A robot's cast shoulder has a round opening through which fitters reach screws and cables. It needs a removable lid. Heights are from the casting's flat rim.

- The rim is 99 mm in outer radius, with six M4 threads on a 92 mm radius.
- A soft gasket lies between and must end up 2 mm thick, however hard the screws are tightened.
- A cable loop under the lid needs 40 mm of height within 30 mm of the centre.
- Under 1 m of water, the lid is pressed inward with about 300 N.
- People work beside the arm: no sharp edges or protruding screws.
- 1,000 a year, in the maker's blue.

A dome suits both the water load and the people nearby, and it gives height where the cables need it. It is 50 mm high with a 3 mm wall, which leaves 46 mm above the rim at 30 mm radius. The volume justifies a mould, and ABS is tough and coloured through.

The screws sit in six wells, 10 mm wide and open to the outside, so the heads end about flush with the dome's outline and the wells need no slides in the mould. Their sides have 1.5° of draft. Under each head the plastic is 4 mm thick, with a 6 mm hole for a steel limiter that stands on the casting. The limiter takes the screw's load and stops the lid at 2 mm of gasket, so the plastic doesn't creep under the head. The wells' own walls are 2.6 mm.

Plain wells would leave square edges on the outside of the dome, and so would a plain lower outer edge, where people's hands can meet them. All these edges have a radius of 0.5 mm. The corners of the wells' floors have the same radius, so that the rounding runs round each well's mouth without a break. At a width of 10 mm they stay 0.25 mm clear of the limiter's 8.5 mm flange. The mould parts at the top of the lower edge's radius.

The model, in CadQuery:

```python
"""Turret cap. z = 0 is its underside, 2 mm above the casting's rim when the gasket is squeezed."""

import math
import cadquery as cq

CAP_WALL = 3
CAP_SCREW = 4
CAP_SEAT = 4
CAP_WELL = 10
CAP_ROUND = 0.5  # on the outer edges that a hand meets, and in the corners of the wells' floors
CAP_INSET = 7
CAP_LEAN = 18
CAP_SKIRT = 2
LIMITERS = {3: (3.3, 4.5, 6.2, 0.6), 4: (4.4, 6, 8.5, 0.8)}

r, h, n = 99, 50, 6


def dome(wall):
    """A cap's outer body or, with its wall, the room under it: an ellipsoid that leans in from a low skirt."""
    lean = math.radians(CAP_LEAN)
    a, b = r / math.cos(lean), (h - CAP_SKIRT) / (1 - math.sin(lean))
    rim = math.asin((b - h + CAP_SKIRT) / (b - wall))
    line = [((a - wall) * math.cos(t), h - b + (b - wall) * math.sin(t)) for t in (rim + (math.pi / 2 - rim) * k / 8 for k in range(9))]
    return (
        cq.Workplane("XZ")
        .spline(line, tangents=[(-a * math.sin(rim), b * math.cos(rim)), (-1, 0)])
        .lineTo(0, 0)
        .lineTo(line[0][0] + 0.04, 0)
        .close()
        .revolve(360, (0, 0, 0), (0, 1, 0))
    )


def cap_wells(wall):
    """The pockets of the rim screws, open to the outside; with a wall, the plastic round them."""
    width = CAP_WELL + 2 * wall
    top = width + 2 * h * math.tan(math.radians(1.5))
    well = (
        cq.Workplane("XY", origin=(0, 0, CAP_SEAT if not wall else -1))
        .slot2D(20 + width, width)
        .workplane(offset=h)
        .slot2D(20 + top, top)
        .loft(ruled=True)
    )
    if not wall:  # the floors' corners, so that each well's mouth is one smooth line
        well = well.faces("<Z").edges().fillet(CAP_ROUND)
    return (
        cq.Workplane("XY")
        .polarArray(r - CAP_INSET + 10, 180 / n, 360, n)
        .eachpoint(lambda loc: well.val().moved(loc))
    )


room = dome(CAP_WALL).cut(cap_wells(CAP_WALL - 0.5))
screw_holes = (
    cq.Workplane("XY")
    .polarArray(r - CAP_INSET, 180 / n, 360, n)
    .circle(LIMITERS[CAP_SCREW][1] / 2)
    .extrude(CAP_SEAT)
)

part = dome(0).cut(cap_wells(0))
outside = part.faces("%REVOLUTION").val()
rims = [*outside.innerWires(), part.faces("<Z").val().outerWire()]  # the wells' mouths and the lower outer edge
part = part.newObject([edge for rim in rims for edge in rim.Edges()]).fillet(CAP_ROUND)

result = part.cut(room).cut(screw_holes)
```
